This part carries the two front casters of a warehouse robot above its floor plate, and takes load from the deck; 400 are needed a year. From the floor midway between the drive wheels (x across, front at −y), the floor plate's top is at z 39.76 and the caster plates bolt up against z 100, with four M6 on a 48 mm square about (±130, −246), turned 30 degrees toward the corners. Deck posts stand on it at (±152, −174) with M8 screws, and shell standoffs at (±72, −305) with M4. A motor drive (M4 at x ±69, y −171 and −227), a lidar bracket (±46, −282 ± 11) and a camera bracket (±8, −285) also sit on it, and the camera's bracket, 32 mm wide, hangs down past the part ahead of y −300. Upright props stand under it at x ±54 to ±57. The floor plate has two slots for this part, 20.5 by 3.5 mm, centred at (±110, −149.5), and the robot's two side frames butt against its back at y −148, x ±88 to ±91, and are welded to it. Each caster pushes up with as much as 785 N, each post down with about 750 N. Nothing may pass a 335 mm radius or x ±209.

The casters need a flat seat 60 mm above the floor plate, open underneath so that they can swivel. One 3.04 mm S355 plate does this with three bends: a shelf, a leg down each side at x ±191, and a bulkhead across the back at y −148. Between leg and prop the shelf spans 131 mm. The legs stop at y −236, where the base's corner curves in, so the front half of each caster's seat overhangs on its outer side; its stiffness under 785 N is to be tested. The shelf's front edge follows the base at a radius of 321 mm, with a notch for the camera.

The bends share a 4 mm inner radius. At each rear corner I leave a 10 mm square open between leg and bulkhead, so that the bends never run into each other. Two tabs under the bulkhead, 20 mm wide and 4 mm deep, place the bridge in the floor plate for welding. Caster and bracket screws go into self-clinching nuts, because 3 mm of plate holds too little thread and the upper side is crowded later. Ordinary steel nuts of this kind are made for plate of up to about 150 HB, and S355 can reach about 190, so they may not bite and could spin under the key. So all the bridge's nuts, eight M6 and ten M4, are the precipitation-hardened stainless kind, which is made for plate that hard and takes the same holes.

The model, in FreeCAD:

```python
"""Front bridge. A shelf over the front casters, on two legs and a bulkhead."""

import math
import FreeCAD as App
import Part
from FreeCAD import Vector

CLEAR = {3: 3.4, 4: 4.5, 5: 5.5, 6: 6.6, 8: 9}  # clearance holes
CLINCH = {4: 5.4, 5: 6.4, 6: 8.7}  # holes for self-clinching nuts, of precipitation-hardened stainless steel to bite in S355
PLATE, PLATE_R = 3.04, 4
FLOOR_T = 4.76
END_R, CORNER_R, SIDE_X = 343, 85, 218
BUMPER_Z = 35
FLOOR_Z = BUMPER_Z
FLOOR_TOP = FLOOR_Z + FLOOR_T
CASTER_H = 100
CASTER_HOLES = 48
FRONT_CASTERS = [(-130, -246), (130, -246)]  # as far out as they can swing inside the floor plate
FRONT_TURN = 30  # their plates look out toward the corners
BRIDGE_TOP = CASTER_H + PLATE
BRIDGE_X = 191
BRIDGE_Y = 148
BRIDGE_LEG_END = 236
TAB = 20
TAB_DEPTH = 4
BULKHEAD_TABS = (-110, 110)
FRONT_POSTS = [(-152, -174), (152, -174)]
END_STANDOFFS = [(-72, -305), (72, -305)]
DRIVE_Y = -199
DRIVE_HOLES = (138, 56)
LIDAR_Y = -282
LIDAR_FOOT_X = 46
CAMERA_BACK = -305
CAMERA_FOOT_Y = -285
CAMERA_SCREW_X = 8


def grid(w, h, x=0, y=0):
    """The four corners of a hole pattern."""
    return [(x + i * w / 2, y + j * h / 2) for i in (-1, 1) for j in (-1, 1)]


def holes(points, d):
    """Drills that go right through the part."""
    return [Part.makeCylinder(d / 2, BRIDGE_TOP + 1, Vector(x, y, 0)) for x, y in points]


def outline(corners):
    """A flat face through the corners, each given as a point and the radius that rounds it."""
    edges, ends = [], []
    for k, (point, r) in enumerate(corners):
        start = end = point
        if r:
            back = (corners[k - 1][0] - point).normalize()
            ahead = (corners[(k + 1) % len(corners)][0] - point).normalize()
            half = back.getAngle(ahead) / 2
            start = point + back * (r / math.tan(half))
            end = point + ahead * (r / math.tan(half))
            middle = point + (back + ahead).normalize() * (r / math.sin(half) - r)
            edges.append(Part.Arc(start, middle, end).toShape())
        ends.append((start, end))
    for k in range(len(ends)):
        edges.append(Part.LineSegment(ends[k - 1][1], ends[k][0]).toShape())
    return Part.Face(Part.Wire(Part.sortEdges(edges)[0]))


def plan(inset=0):
    """The front half of the base's outline, so far inside the foot of the shell."""
    end_r, r, side = END_R - inset, CORNER_R - inset, SIDE_X - inset
    x = side - r
    y = -math.sqrt((end_r - r) ** 2 - x ** 2)
    turn = math.atan2(y, x)
    mid_x, mid_y = x + r * math.cos(turn / 2), y + r * math.sin(turn / 2)
    end_x, end_y = end_r * math.cos(turn), end_r * math.sin(turn)
    return Part.Face(Part.Wire([
        Part.LineSegment(Vector(-side, 0, 0), Vector(-side, y, 0)).toShape(),
        Part.Arc(Vector(-side, y, 0), Vector(-mid_x, mid_y, 0), Vector(-end_x, end_y, 0)).toShape(),
        Part.Arc(Vector(-end_x, end_y, 0), Vector(0, -end_r, 0), Vector(end_x, end_y, 0)).toShape(),
        Part.Arc(Vector(end_x, end_y, 0), Vector(mid_x, mid_y, 0), Vector(side, y, 0)).toShape(),
        Part.LineSegment(Vector(side, y, 0), Vector(side, 0, 0)).toShape(),
        Part.LineSegment(Vector(side, 0, 0), Vector(-side, 0, 0)).toShape(),
    ]))


BRIDGE_CASTER_NUTS = []
for x, y in FRONT_CASTERS:
    place = App.Placement(Vector(x, y, 0), App.Rotation(Vector(0, 0, 1), math.copysign(FRONT_TURN, -x * y)))
    for i, j in grid(CASTER_HOLES, CASTER_HOLES):
        q = place.multVec(Vector(i, j, 0))
        BRIDGE_CASTER_NUTS.append((q.x, q.y))
DRIVE_SCREWS = grid(*DRIVE_HOLES, 0, DRIVE_Y)
LIDAR_FEET = grid(2 * LIDAR_FOOT_X, 22, 0, LIDAR_Y)
CAMERA_FEET = [(-CAMERA_SCREW_X, CAMERA_FOOT_Y), (CAMERA_SCREW_X, CAMERA_FOOT_Y)]


def tabs(places):
    """Under the lower edge of a plate that stands on the floor plate."""
    low = FLOOR_TOP - TAB_DEPTH
    section = [(-TAB / 2, FLOOR_TOP), (-TAB / 2, low + 1), (-TAB / 2 + 1, low),
               (TAB / 2 - 1, low), (TAB / 2, low + 1), (TAB / 2, FLOOR_TOP)]
    return [outline([(Vector(at + x, -BRIDGE_Y, z), 0) for x, z in section]).extrude(Vector(0, -PLATE, 0))
            for at in places]


bend = PLATE + PLATE_R
flat, start = BRIDGE_X - bend - 3, BRIDGE_Y + bend + 3

shelf = plan(22).extrude(Vector(0, 0, PLATE)).translated(Vector(0, 0, CASTER_H))
shelf = shelf.common(Part.makeBox(2 * flat, END_R, PLATE, Vector(-flat, -start - END_R, CASTER_H)))

legs = outline([
    (Vector(BRIDGE_X, -start, FLOOR_TOP), 0),
    (Vector(BRIDGE_X, -start, BRIDGE_TOP), bend),
    (Vector(-BRIDGE_X, -start, BRIDGE_TOP), bend),
    (Vector(-BRIDGE_X, -start, FLOOR_TOP), 0),
    (Vector(-BRIDGE_X + PLATE, -start, FLOOR_TOP), 0),
    (Vector(-BRIDGE_X + PLATE, -start, CASTER_H), PLATE_R),
    (Vector(BRIDGE_X - PLATE, -start, CASTER_H), PLATE_R),
    (Vector(BRIDGE_X - PLATE, -start, FLOOR_TOP), 0),
]).extrude(Vector(0, start - BRIDGE_LEG_END, 0))

bulkhead = outline([
    (Vector(-flat, -BRIDGE_Y, FLOOR_TOP), 0),
    (Vector(-flat, -BRIDGE_Y, BRIDGE_TOP), bend),
    (Vector(-flat, -start - 5, BRIDGE_TOP), 0),
    (Vector(-flat, -start - 5, CASTER_H), 0),
    (Vector(-flat, -BRIDGE_Y - PLATE, CASTER_H), PLATE_R),
    (Vector(-flat, -BRIDGE_Y - PLATE, FLOOR_TOP), 0),
]).extrude(Vector(2 * flat, 0, 0))

bridge = shelf.multiFuse([legs, bulkhead] + tabs(BULKHEAD_TABS)).removeSplitter()

camera_y = CAMERA_BACK - 23
notch = outline([
    (Vector(-22, camera_y - 30, 0), 5),
    (Vector(22, camera_y - 30, 0), 5),
    (Vector(22, camera_y + 30, 0), 5),
    (Vector(-22, camera_y + 30, 0), 5),
]).extrude(Vector(0, 0, BRIDGE_TOP + 1))

cuts = [notch]
cuts += holes(BRIDGE_CASTER_NUTS, CLINCH[6])
cuts += holes(FRONT_POSTS, CLEAR[8])
cuts += holes(END_STANDOFFS, CLEAR[4])
cuts += holes(DRIVE_SCREWS + LIDAR_FEET + CAMERA_FEET, CLINCH[4])

result = bridge.cut(cuts).removeSplitter()
Part.show(result)
```
